A flat gasket keeps water out between a cable plug and the machined pad on an IP67 motor. From the plug's centre, four M2 screws sit at (±10.3, ±7) in blind holes. The pad has a pocket of 14.6 × 5.6 mm centred at (0, 2.4), and a round one of 5.2 mm at (4.5, -2.8); both must lie within the seal. The plug's underside has a recess of 17.4 × 13.9 mm with 2.4 mm corners, 0.8 mm deep, round an opening of 14.2 × 10.7 mm. The gasket stays in the plug when that is lifted off. Oil may splash it. 50,000 a year.

NBR stands oil, and a flat ring can be die-cut from self-adhesive sheet, which keeps it in the plug.

The sheet is 1 mm thick. In the 0.8 mm recess it is squeezed by 20% when the plug's flange meets the pad, so the screws can't crush it further. At about 1 MPa over 80 mm² that takes some 80 N, or 20 N a screw.

The outline is 17.2 × 13.7 mm with 2.3 mm corners, 0.1 mm clear of the recess all round. The screws stay outside it, and their holes are blind, so they need no seal of their own.

The band is 1.5 mm wide and leaves the plug's opening free. It is tight at the sides: the long pocket reaches 0.2 mm under it, which leaves 1.3 mm on solid metal. The plug must therefore sit square before it is screwed down.

CAD program (CadQuery, mm):

```python
"""Power gasket."""

import cadquery as cq

POWER_BODY = (17, 13.5, 11)
PLUG_WALL = 1.4
GASKET_T = 1
GASKET_W = 1.5
GASKET_R = 2.3


def slab(size, radius, thickness):
    return cq.Workplane("XY").rect(*size[:2]).extrude(thickness).edges("|Z").fillet(radius)


def plug_room(body):
    return body[0] - 2 * PLUG_WALL, body[1] - 2 * PLUG_WALL


def gasket_size(body, play=0):
    return [v + 2 * (GASKET_W + play) for v in plug_room(body)]


body = POWER_BODY

size = gasket_size(body)
gasket = slab(size, GASKET_R, GASKET_T).cut(
    slab([v - 2 * GASKET_W for v in size], GASKET_R - GASKET_W, GASKET_T)
)

result = gasket
```
